The electronics of a prosthetic shin lie in a flat, sealed case that hangs from an aluminium bridge. This part is the case's back, and carries the contents.

The datum is on the mid-plane, on the bridge's underside, 5.4 mm ahead of its back face. The joint face starts there and leans 5 degrees back toward its lower end.
- Two M3 threads in the bridge's back face, 20.6 mm to each side and 9 mm up.
- A foam gasket, 2 mm wide, follows an outline 37.6 mm wide and 106 mm long.
- Cell 10 × 34 × 52 mm, top 3.1 mm down, leads below, 4 mm toward the outer side.
- Board 2 mm ahead of the face. Four 2.2 mm tapping screws, 13.5 mm to each side, 62.5 and 91 mm down, reach 6 mm behind its back.
- A damper block moves close behind the middle.
- Damp; 400 a year, no mould.

Ears, posts, shelf and ribs all draw to the front or the back, so with some draft a plain mould without slides could make them. But 400 a year don't pay for a mould, and printed in PA12 powder they cost nothing extra.

The plate is 1.5 mm thick, because the damper moves behind it. A plate that thin would bow away from the gasket, so a rib runs down the upper 80 mm of each edge and reaches up to 6.5 mm behind the joint face, leaving the middle flat.

Two ears, 2 mm thick with 3.4 mm holes, lie on the bridge's back face. The cell stands on a 1.5 mm shelf with a 9 mm slot for its leads.

Four 5 mm posts carry the board. They run through the plate and end in closed tips, so the 1.7 mm screw holes are deep enough and still let no water in.

The model, in OpenSCAD:

```openscad
/*
Inner cover. Hangs by two ears from the bridge's back face, carries cell and board, and is the back of their case.

The brief's datum is at (13.6, 0, -20); +x runs to the back, -y to the outer side and +z up.
*/

$fn = 96;
eps = 0.01;

SIDES = [-1, 1];
BRIDGE_D = 19;
BRIDGE_H = 20;
BRIDGE_SCREW_Z = -11;
// the damper's block clears the cover, even with the knee bent right to its stop
COVER_X = 13.6;
COVER_LEAN = 5;
COVER_SCREW_Y = 20.6;
COVER_EAR_T = 2;
COVER_EAR_W = 6.4;
COVER_EAR_TOP = -7;
COVER_EAR_R = 1;
COVER_ROOT_Y = 16;
COVER_ROOT_H = 9;
COVER_T = 1.5;
COVER_HALF = 18.8;
COVER_L = 106;
COVER_R = 3;
COVER_RIB_H = 6.5;
COVER_RIB_FULL = 50;
COVER_RIB_L = 80;
CELL_L = 52;
CELL_TOP = -3.1;
BAY_PLAY = 0.3;
BAY_FLOOR_T = 1.5;
BAY_FLOOR_W = 18;
BAY_FLOOR_H = 6;
BAY_SLOT_W = 9;
LID_TOP = -0.3;
POST_D = 5;
POST_L = 7.6;
POST_BORE_D = 1.7;
BOARD_MID = -80.5;
BOARD_LIFT = 2;
BOARD_HOLES = [for (z = [18, -10.5], side = SIDES) [side * 13.5, z]];
CELL_PLUG = 4;  // across the board
EAR_HOLE_D = 3.4;

ear_in = COVER_SCREW_Y - COVER_EAR_W / 2;
root_z = -BRIDGE_H - COVER_ROOT_H;


// Places children in the leaning plate's frame.
module on_plate() {
    translate([COVER_X, 0, -BRIDGE_H]) rotate([0, -COVER_LEAN, 0]) children();
}

module both_sides() {
    children();
    mirror([0, 1, 0]) children();
}

// Extrudes a (y, z) profile along +x.
module extrude_aft(t) {
    rotate([90, 0, 90]) linear_extrude(t) children();
}

// The case's outline on the inner cover's face.
module case_plan() {
    hull() {
        translate([-COVER_HALF, COVER_R - COVER_L])
            square([2 * COVER_HALF, LID_TOP + COVER_L - COVER_R]);
        for (side = SIDES)
            translate([side * (COVER_HALF - COVER_R), COVER_R - COVER_L]) circle(COVER_R);
    }
}

module rib() {
    translate([0, COVER_HALF, 0]) rotate([90, 0, 0]) linear_extrude(COVER_T)
        polygon([
            [0.5, -COVER_RIB_L],
            [COVER_T, -COVER_RIB_L],
            [COVER_RIB_H, -COVER_RIB_FULL],
            [COVER_RIB_H, -2],
            [0.5, -2]
        ]);
}

module root() {
    translate([COVER_X + 1, COVER_ROOT_Y, root_z])
        cube([BRIDGE_D + COVER_EAR_T - COVER_X - 1, COVER_HALF - COVER_ROOT_Y, COVER_ROOT_H - BAY_PLAY]);
}

module ear() {
    translate([BRIDGE_D, 0, 0]) extrude_aft(COVER_EAR_T)
        hull() {
            for (y = [ear_in + COVER_EAR_R, ear_in + COVER_EAR_W - COVER_EAR_R])
                translate([y, COVER_EAR_TOP - COVER_EAR_R]) circle(COVER_EAR_R);
            polygon([
                [ear_in, -BRIDGE_H],
                [ear_in, root_z],
                [COVER_HALF, root_z],
                [ear_in + COVER_EAR_W, -BRIDGE_H]
            ]);
        }
}

module shelf() {
    translate([0, -CELL_PLUG, CELL_TOP - CELL_L])
        difference() {
            // the cell stands on this shelf,
            translate([-BAY_FLOOR_H, -BAY_FLOOR_W / 2, -BAY_FLOOR_T])
                cube([BAY_FLOOR_H + eps, BAY_FLOOR_W, BAY_FLOOR_T]);
            // and its leads pass here
            translate([-2 * BAY_FLOOR_H, -BAY_SLOT_W / 2, -1.5 * BAY_FLOOR_T])
                cube([2 * BAY_FLOOR_H + 2 * eps, BAY_SLOT_W, 3 * BAY_FLOOR_T]);
        }
}

// Places children at the board's holes, with z running aft from the board's seat.
module at_board_holes() {
    for (hole = BOARD_HOLES)
        translate([-BOARD_LIFT, hole[0], BOARD_MID + hole[1]]) rotate([0, 90, 0]) children();
}

difference() {
    union() {
        on_plate() {
            extrude_aft(COVER_T) case_plan();
            both_sides() rib();  // ribs keep the plate flat against the gasket
            shelf();
            at_board_holes() cylinder(d = POST_D, h = POST_L);
        }
        both_sides() {
            root();
            ear();
        }
    }
    on_plate() at_board_holes()
        translate([0, 0, -eps]) cylinder(d = POST_BORE_D, h = POST_L - 1 + eps);
    both_sides()
        translate([BRIDGE_D - eps, COVER_SCREW_Y, BRIDGE_SCREW_Z]) rotate([0, 90, 0])
            cylinder(d = EAR_HOLE_D, h = COVER_EAR_T + 2 * eps);
}
```
